A valve box on a lifting arm's head needs a fixed rear wall and roof. Its other sides are a removable lid and a steel valve plate, which carries this part.

All positions are forward/up in mm, with depth outward from the valve plate's back face.

- Rear face at forward -238, starting at up 1075. Level top at 1438, falling 13 degrees from forward -164, and ending at forward 89.
- The lid's inner face lies at depth 83.5.
- A moving post and its pivot pass through the upper rear corner. They need depth 0 to 30, forward to -130 and down to 1362.
- Rear: an M40 conduit fitting at depth 35, up 1172.
- Roof: a grommet for a 14 mm hole at forward -10, depth 48; two M5 screws 110 mm apart along the slope, centred on forward -75, at depth 71.5.
- Dusty workshop; 200 a year.

Rear wall and roof form one strip, 83.5 mm wide, so no joint is needed at the corner between them. I laser-cut it from 1.5 mm DC01, fold it, and paint it after it is welded to the valve plate.

The rear corner has a 16 mm outside radius, and the ridge is a plain 13 degree bend. The moving post takes a notch out of the inner edge, 33 mm deep. It runs from up 1357 on the rear wall over the corner to forward -125, which leaves the post 3 to 5 mm. The outer 50 mm of the strip stays whole there and ties roof and wall together.

The conduit hole is 40.5 mm and the grommet hole 14 mm. The two screw holes are 6.5 mm for M5, so the lid can settle before it is tightened.

The part in CadQuery (millimetres):

```python
"""Left band.

X is forward and Y up, as in the brief. Z runs inward from the lid's inner face, so Z = 83.5 - depth.
The constants for places across the box count from the arm's middle: depth + 85.
"""

import math
import cadquery as cq

CLEAR = {5: 5.5, 6: 6.6, 8: 9, 10: 11, 12: 13.5, 20: 22}  # clearance holes, ISO 273


def ahead(point, length, angle):
    return point[0] + length * math.cos(math.radians(angle)), point[1] + length * math.sin(math.radians(angle))


SHEET = 1.5
BOX_REAR, BOX_FRONT, BOX_BOTTOM, BOX_TOP, BOX_IN, BOX_OUT = -238, 92, 1072, 1438, 85, 170
BOX_RIDGE, BOX_SLOPE, BOX_ROUND = -164, 13, 16
BOX_NOTCH = (-125, 1357, 118)  # how far forward, down and out the balancer post needs room
LID_LUG_AT = -75  # under the left box's roof
GLAND_AT = (120, 1172)
GLAND_HOLE = 40.5
BOX_TUBE_HOLE, BOX_TUBE_Y, GROMMET_HOLE = -10, 133, 14
LUG, LUG_SCREWS = (150, 24, 5), (-55, 55)


def box_block(inset, width):
    """Side outline of a head box, run on past its bottom and front, as a solid block."""
    slope = math.radians(BOX_SLOPE)
    ridge = (BOX_RIDGE - inset * math.tan(slope / 2), BOX_TOP - inset)
    brow = ahead(ridge, 300, -BOX_SLOPE)
    corner = (BOX_REAR + inset, BOX_TOP - inset)
    return (
        cq.Workplane("XY")
        .polyline([(BOX_REAR + inset, 0), (brow[0], 0), brow, ridge, corner])
        .close()
        .extrude(width)
        .edges("|Z")
        .edges(cq.selectors.NearestToPointSelector((*corner, width / 2)))
        .fillet(BOX_ROUND - inset)
        .edges("|Z")
        .edges(cq.selectors.NearestToPointSelector((*ridge, width / 2)))
        .fillet(2 * SHEET - inset)
    )


def make_right_band():
    width = BOX_OUT - BOX_IN - SHEET
    slope_end = ahead((BOX_RIDGE, BOX_TOP), (BOX_FRONT - 2 * SHEET - BOX_RIDGE) / math.cos(math.radians(BOX_SLOPE)), -BOX_SLOPE)
    above_bottom = (
        cq.Workplane("XY", origin=(0, BOX_BOTTOM + 2 * SHEET, 0))
        .rect(600, 500, centered=(True, False))
        .extrude(width)
    )
    past_front = (
        cq.Workplane("XY", origin=(*slope_end, 0))
        .transformed(rotate=(0, 0, -BOX_SLOPE))
        .rect(200, 800, centered=(False, True))
        .extrude(width)
    )
    return box_block(0, width).cut(box_block(SHEET, width)).intersect(above_bottom).cut(past_front)


def box_roof(u):
    """Point of the box's top at u, and the slope there."""
    slope = BOX_SLOPE if u > BOX_RIDGE else 0
    return (u, BOX_TOP - (u - BOX_RIDGE) * math.tan(math.radians(slope))), -slope


def roof_drill(point, z, slope, diameter):
    """Cylinder square to the roof, to cut a hole at the point."""
    plane = cq.Plane(origin=(*point, z), xDir=(0, 0, 1), normal=(*ahead((0, 0), 1, slope + 90), 0))
    return cq.Workplane(plane).circle(diameter / 2).extrude(5, both=True)


edge = BOX_OUT - SHEET
(notch_end, slope), (grommet, _) = box_roof(BOX_NOTCH[0]), box_roof(BOX_TUBE_HOLE)

notch = (
    cq.Workplane("XY", origin=(0, 0, edge - BOX_NOTCH[2]))
    .polyline([
        (BOX_REAR - 5, BOX_NOTCH[1]),
        (BOX_RIDGE, BOX_NOTCH[1]),
        ahead(notch_end, 10, slope - 90),
        ahead(notch_end, 30, slope + 90),
        (BOX_REAR - 5, BOX_TOP + 30),
    ])
    .close()
    .extrude(BOX_OUT)
)
gland = (
    cq.Workplane("YZ", origin=(BOX_REAR, GLAND_AT[1], edge - GLAND_AT[0]))
    .circle(GLAND_HOLE / 2)
    .extrude(5, both=True)
)

result = (
    make_right_band()
    .cut(notch)
    .cut(gland)
    .cut(roof_drill(grommet, edge - BOX_TUBE_Y, slope, GROMMET_HOLE))
)
for along in LUG_SCREWS:
    screw = ahead(box_roof(LID_LUG_AT)[0], along, slope)
    result = result.cut(roof_drill(screw, LUG[1] / 2, slope, CLEAR[5] + 1))
```
